- Joins two folding propeller blades to a drone motor, 1,200 a year.
- Datum: the motor's axis at its top face.
- Motor side: a flat seat 32 mm across, a pilot 7.9 mm across and 4 mm high, and four M3 threads, 6 mm deep, on a 20 mm circle at 45° to the blade line.
- Blade side: an M5 pivot screw 25 mm each side of the axis, screwed in from above. Each clamps a bush standing on this part, with a 30 mm friction washer round it.
- The blade roots are 46 mm across and swing over the motor screws with 1.8 mm of clearance.
- Load: each blade pulls outward with 2.4 kN, centred 4.8 mm above this part's top. Motor torque reaches 3.3 N m.
- A lighter plate ties the pivots above the blades, but do not count on it.
- Outdoors, with spray drift. Balance matters at 4,100 rpm.

The blades pull against each other, so the straightest path is a flat bar between the pivots. I cut it by laser from 6.35 mm 7075-T6 as a slot shape, 82 x 32 mm. It is symmetrical, which helps balance, and as wide as the motor's seat.

The weakest section runs through two countersunk motor screws and has 154 mm² left. The pull gives 2,400 / 154 = 16 MPa. It acts 8 mm above the plate's middle, which adds 19 N m of bending, or about 128 MPa. The total of about 144 MPa is modest for this alloy, even with no help from the upper plate.

The thickness also gives the M5 pivots more than a diameter of thread, so no nuts are needed underneath.

The central hole is reamed to 8 mm to centre on the pilot. The motor screws are countersunk, since the blade roots pass only 1.8 mm above them, and even a low button head would nearly touch.

The part in FreeCAD (millimetres):

```python
"""Hub plate."""

import math

import FreeCAD as App
import Part
from FreeCAD import Vector

PROP_PCD = 20
HUB_T = 6.35
HUB_W = 32
PIVOT_Y = 25


def polar(radius, angles):
    return [(radius * math.cos(math.radians(a)), radius * math.sin(math.radians(a))) for a in angles]


DIAGONALS = range(45, 405, 90)
PROP_SCREWS, PIVOTS = polar(PROP_PCD / 2, DIAGONALS), ((0, PIVOT_Y), (0, -PIVOT_Y))

r = HUB_W / 2
outline = Part.Wire([
    Part.LineSegment(Vector(r, -PIVOT_Y, 0), Vector(r, PIVOT_Y, 0)).toShape(),
    Part.Arc(Vector(r, PIVOT_Y, 0), Vector(0, PIVOT_Y + r, 0), Vector(-r, PIVOT_Y, 0)).toShape(),
    Part.LineSegment(Vector(-r, PIVOT_Y, 0), Vector(-r, -PIVOT_Y, 0)).toShape(),
    Part.Arc(Vector(-r, -PIVOT_Y, 0), Vector(0, -PIVOT_Y - r, 0), Vector(r, -PIVOT_Y, 0)).toShape(),
])
hub = Part.Face(outline).extrude(Vector(0, 0, HUB_T))

hub = hub.cut(Part.makeCylinder(4, HUB_T + 2, Vector(0, 0, -1)))
for x, y in PIVOTS:
    hub = hub.cut(Part.makeCylinder(2.5, HUB_T + 2, Vector(x, y, -1)))

# 90 degree countersinks: the cone is as deep as its radius
for x, y in PROP_SCREWS:
    hub = hub.cut(Part.makeCylinder(1.7, HUB_T + 2, Vector(x, y, -1)))
    hub = hub.cut(Part.makeCone(3.4, 0, 3.4, Vector(x, y, HUB_T), Vector(0, 0, -1)))

result = hub
Part.show(result)
```
